Six legs on a toy bee swing to and fro while it rolls on wheels, so that it seems to walk. This one is the rear leg on the right.

Datum: the upright pivot of the leg pair, at floor level.

- The leg is carried by a flat plastic bar, 15.15 mm above the floor. At 10.6 mm from the pivot the bar steps down to a tongue 2.65 mm wide, 1.3 mm thick and 4.9 mm long, with a round end. Two eyelets, 1.55 × 1 mm, go through it.
- The leg leaves the body through a slot from 12.8 to 17.5 mm above the floor. The body's side is about 16.5 mm from the pivot.
- It swings 8° each way, five times a second.
- The foot must never touch the floor: keep at least 2 mm clear. Reach outward: at most 47 mm.
- A child will hold the foot while the motor runs. The leg must yield and spring back, and must not come off.
- 100,000 a year.

A held foot decides the material: the leg has to bend instead of stopping the drive, so it is black TPE.

Soft material can't be screwed or pressed on reliably, so the leg is moulded straight over the bar's tongue. The TPE flows through both eyelets and joins itself there, which locks the leg even if the two plastics don't bond.

From the bar's step the leg runs straight out, about 4 mm thick, until it is clear of the 4.7 mm slot. Only then does it rise to a knee, 5.4 mm thick and centred 21 mm above the floor, and come down to a thin foot. The tip stays about 4.4 mm up, and since the pivot is upright the swing doesn't change that. It ends about 41 mm out.

Two creases, 0.3 mm deep, mark the joints between the leg's segments. The outline is round everywhere, so the mould can part along the leg lying on its side.

The part in FreeCAD (millimetres):

```python
"""Right hind leg."""

import math
import FreeCAD as App
import Part
from FreeCAD import Vector

LEG_Z, LEG_ROOT, SHOULDER_Y = 15.15, 10.3, 10.6
LEG_JOINTS, JOINT_DEPTH = (4, 8), 0.3  # the rows at which a leg's segments meet
BAR_T, TONGUE_W, TONGUE_L = 1.3, 2.65, 4.9
EYELET, EYELET_PITCH = (1.55, 1), 2.4  # each leg is moulded round a tongue and through its two eyelets
HIND_LEG = [(0, -LEG_ROOT, LEG_Z, 1.95), (0.1, -14.8, LEG_Z, 2), (0.3, -18.5, 15.1, 2.2), (0.4, -21.8, 16.4, 2.3), (0.3, -23.3, 17.3, 2.25), (-0.2, -26.7, 19.7, 2.6), (-1, -30.2, 21, 2.7), (-1.7, -33, 19.5, 2.3),
            (-2.1, -34, 17.4, 2), (-2.6, -35, 14.3, 2.2), (-3.5, -36, 9, 1.55), (-4.5, -37.4, 6.2, 1.15), (-5.7, -40.2, 4.9, 0.5)]


def block(x0, x1, y0, y1, z0, z1):
    return Part.makeBox(abs(x1 - x0), abs(y1 - y0), abs(z1 - z0), Vector(min(x0, x1), min(y0, y1), min(z0, z1)))


def flowing(rows, step):
    """Rows at even steps, on a smooth curve through the given ones."""
    gaps = [math.dist(a, b) for a, b in zip(rows, rows[1:])]
    rates = [[(v - u) / h for u, v in zip(a, b)] for a, b, h in zip(rows, rows[1:], gaps)]
    inner = [[(p * k + q * h) / (h + k) for p, q in zip(a, b)] for a, b, h, k in zip(rates, rates[1:], gaps, gaps[1:])]
    slopes = [[1.5 * p - 0.5 * q for p, q in zip(rates[0], inner[0])], *inner, [1.5 * p - 0.5 * q for p, q in zip(rates[-1], inner[-1])]]
    run = [sum(gaps[:i]) for i in range(len(gaps) + 1)]
    count, out = max(round(sum(gaps) / step), 4), []
    for i in range(1, count):
        s = run[-1] * i / count
        k = max(j for j in range(len(gaps)) if run[j] <= s)
        t, h = (s - run[k]) / gaps[k], gaps[k]
        out.append(tuple((1 + 2 * t) * (1 - t) ** 2 * a + t * (1 - t) ** 2 * h * p + t * t * (3 - 2 * t) * b + t * t * (t - 1) * h * q for a, b, p, q in zip(rows[k], rows[k + 1], slopes[k], slopes[k + 1])))
    return [rows[0], *out, rows[-1]]


def jointed(segments):
    """One solid of lofts, each of which starts with the last section of the one before."""
    faces = [Part.Face(segments[0][0]), Part.Face(segments[-1][-1])]
    for sections in segments:
        faces.extend(Part.makeLoft(sections, False, False, False, 8).Faces)
    skin = Part.Compound(faces)
    skin.sewShape()
    return Part.Solid(skin.Shells[0])


def limb(rows, joints=(), step=0.7):
    """A round limb through rows of x, y, z and radius, with a crease at each joint's row."""
    cuts = [0, *joints, len(rows) - 1]
    parts = [flowing(rows[a:b + 1], step) for a, b in zip(cuts, cuts[1:])]
    path = [parts[0][0], *(row for part in parts for row in part[1:])]
    marks = [sum(len(part) - 1 for part in parts[:i]) for i in range(len(parts) + 1)]
    rings, side = [], Vector(0, 0, -1)
    for i, row in enumerate(path):
        way = (Vector(*path[min(i + 2, len(path) - 1)][:3]) - Vector(*path[max(i - 2, 0)][:3])).normalize()
        side = (side - way * side.dot(way)).normalize()
        waist = sum(JOINT_DEPTH * 0.25 ** abs(i - mark) for mark in marks[1:-1])
        ring = Part.Wire([Part.makeCircle(row[3] - waist)])
        ring.Placement = App.Placement(Vector(*row[:3]), App.Rotation(side, way.cross(side), way, "ZXY"))
        rings.append(ring)
    return jointed([rings[a:b + 1] for a, b in zip(marks, marks[1:])])


def slot(length, width, y):
    """A round-ended bar along y, as thick as the carrier."""
    r, z = width / 2, LEG_Z - BAR_T / 2
    y0, y1 = y - length / 2 + r, y + length / 2 - r
    a, b, c, d = Vector(r, y0, z), Vector(r, y1, z), Vector(-r, y1, z), Vector(-r, y0, z)
    outline = Part.Wire([
        Part.LineSegment(a, b).toShape(),
        Part.Arc(b, Vector(0, y1 + r, z), c).toShape(),
        Part.LineSegment(c, d).toShape(),
        Part.Arc(d, Vector(0, y0 - r, z), a).toShape(),
    ])
    return Part.Face(outline).extrude(Vector(0, 0, BAR_T))


def tongue():
    """A carrier's left end, with the two eyelets through which a leg is moulded."""
    end = slot(2 * TONGUE_L, TONGUE_W, -SHOULDER_Y)
    for i in range(2):
        end = end.cut(slot(*EYELET, -SHOULDER_Y - TONGUE_L + (i + 1) * EYELET_PITCH - EYELET[0] / 2))
    return end


piece = limb(HIND_LEG, LEG_JOINTS)
piece = piece.cut(block(-3, 3, 0, -SHOULDER_Y, 10, 20)).cut(tongue())

result = piece.mirror(Vector(0, 0, 0), Vector(0, 1, 0))
Part.show(result)
```
